The roof of a switchgear house is lowered on in two sections. Between roof sheet and partition there is a wedge-shaped gap, and this part fills it. It belongs to the roof section and travels with it. Two per house, 80 a year.

Take x from the bay line, y from the house's front, z from the ground.

- Below: the partition's top flange, level at z = 2330, from x = -32 to +32 and y = 53 to 1928. The partition's upright web lies under x = 29 to 32. Edge members continue at the same level beyond both ends of the flange.
- Above: the roof's underside, at z = 2405 over y = 990.5, falling 38 mm in 994 to each side.
- At one of the two places the section is held down by M10 bolts from below, at x = 0, y = 500 and 1481, through 12.5 mm holes in the flange.

Each carries a strip of roof at most 914 mm wide, about 46 kg.

Because the partition supports it along its whole length, this rafter isn't a beam once the roof is down. It then only has to hold the roof at its slope and pass up to 46 kg straight down. One bent sheet of 3.04 mm mild steel is enough, laser cut, welded under the roof and painted with it.

The foot is 64 mm wide, like the flange it stands on. The web rises from the foot's edge at x = 29 to 32, directly above the partition's own web, so the load doesn't bend either flange. Its top edge is cut to the roof's two slopes: the rafter is about 39 mm high at the ends and 75 mm at the ridge.

It runs from y = 56 to y = 1925 and so stays 3 mm clear of the edge members as the section comes down.

Two 12.5 mm holes in the foot meet those in the flange. Where the roof is bolted, weld nuts sit over them. The other rafter keeps the holes unused, so there is one part to make.

The model, in build123d:

```python
"""Rafter. This one has no lifting eyes, so the tuple of eyes is empty."""

import math
from build123d import *

T = 3.04  # 11 gauge sheet, bent with an inside radius of one thickness
BEND = 2 * T  # what a square bend takes from the outside of a corner
EDGE_BREAK = 0.25  # on pieces too large to tumble, cut edges that a hand meets are sanded off before the coat
DEPTH = 1981
WALL_TOP = 2330
EAVE = 50
ROOF_EAVE = 2370
ROOF_RIDGE = 2408
ROOF_SLOPE = (ROOF_RIDGE - ROOF_EAVE) / (DEPTH / 2 + T)
ROOF_BOLT_Y = (500, DEPTH - 500)
LAP = 32  # half of a partition's flange, which is centred on its bay line
SLING_W = 80
SLING_RISE = 30
SLING_HOLE = 32
X, Y, Z = Vector(1, 0, 0), Vector(0, 1, 0), Vector(0, 0, 1)
UP = (Align.CENTER, Align.CENTER, Align.MIN)


def side(x=0):
    """Sketch plane in y and z."""
    return Plane.YZ.offset(x)


def front(y=0):
    """Sketch plane in x and z; it extrudes toward the front."""
    return Plane.XZ.offset(-y)


def at(point, axis=Z, x_dir=None):
    """A place whose z points along axis."""
    return Location(Plane(point, x_dir or (Y if abs(axis.X) > 0.5 else X), axis))


def boss(d, points, way, length, mode=Mode.ADD):
    with Locations(*(at(p, way) for p in points)):
        Cylinder(d / 2, length, align=UP, mode=mode)


def holes(d, points, way, depth):
    boss(d, points, way, depth, Mode.SUBTRACT)


def rounded_edges(points):
    """Lines and arcs round a closed outline of (u, v) or (u, v, radius)."""
    turns = []
    for before, here, after in zip(points[-1:] + points[:-1], points, points[1:] + points[:1]):
        p = Vector(*here[:2])
        if len(here) < 3:
            turns.append((p, None, p))
            continue
        a, b = ((Vector(*q[:2]) - p).normalized() for q in (before, after))
        half = math.acos(a.dot(b)) / 2
        leg = here[2] / math.tan(half)
        turns.append((p + a * leg, p + (a + b).normalized() * (here[2] / math.sin(half) - here[2]), p + b * leg))
    for (start, middle, end), following in zip(turns, turns[1:] + turns[:1]):
        if middle is not None:
            yield Edge.make_three_point_arc(start, middle, end)
        if (following[0] - end).length > 1e-6:
            yield Edge.make_line(end, following[0])


def prism(plane, points, length, mode=Mode.ADD):
    """Extrudes an outline with rounded corners."""
    extrude(plane * Face(Wire(list(rounded_edges(points)))), length, dir=plane.z_dir, mode=mode)


def fold(plane, points, length, t=T):
    """Bent sheet: the points run along one skin with the metal on their left; a third number is an inside radius other than t."""
    spots = [Vector(*p[:2]) for p in points]
    ways = [(b - a).normalized() for a, b in zip(spots, spots[1:])]
    near, far = [], []
    for given, p, a, b in zip(points, spots, ways[:1] + ways, ways + ways[-1:]):
        q = p + Z.cross(a + b) * (t / (1 + a.dot(b)))
        r, turn = given[2] if len(given) > 2 else t, a.cross(b).Z
        near.append((p.X, p.Y, r + t * (turn > 0)) if abs(turn) > 1e-9 else (p.X, p.Y))
        far.append((q.X, q.Y, r + t * (turn < 0)) if abs(turn) > 1e-9 else (q.X, q.Y))
    prism(plane, near + far[::-1], length)


def break_edges(sheet, size, longer=45):
    """Deburrs the cut edges over a given length; a size of 0 gives the piece as it leaves the machines, before the sander."""
    def is_cut(edge):
        normals = [face.normal_at(edge @ 0.5) for face, rim in rims if edge in rim]
        return normals[0].dot(normals[-1]) < 0.5

    if size:
        rims = [(face, set(face.edges())) for face in sheet.faces()]
        chamfer([edge for edge in sheet.edges() if edge.length > longer and is_cut(edge)], size)


def roof_z(y):
    """Top of the roof."""
    return ROOF_RIDGE - ROOF_SLOPE * abs(y - DEPTH / 2)


def rafter_web(x, ends):
    """From a rafter's foot up to the roof."""
    under = T * math.hypot(1, ROOF_SLOPE)
    prism(side(x - T), [(y, WALL_TOP + 2 * BEND) for y in ends] + [(y, roof_z(y) - under) for y in (ends[1], DEPTH / 2, ends[0])], T)


eyes = ()
edge = EDGE_BREAK

ends = (EAVE + BEND, DEPTH - EAVE - BEND)
with BuildPart() as rafter:
    fold(front(ends[1]), [(-LAP, WALL_TOP), (LAP, WALL_TOP), (LAP, WALL_TOP + 2 * BEND)], ends[1] - ends[0])
    rafter_web(LAP, ends)
    holes(12.5, [(0, y, WALL_TOP) for y in ROOF_BOLT_Y], Z, T)
    for y in eyes:
        r, middle, root = SLING_W / 2, roof_z(y) + SLING_RISE, WALL_TOP + 2 * BEND
        prism(side(LAP - T), [(y - r, root), (y + r, root), (y + r, middle + r, r), (y - r, middle + r, r)], T)
        holes(SLING_HOLE, [(LAP - T, y, middle)], X, T)
    break_edges(rafter, edge, 10)

result = rafter.part
```
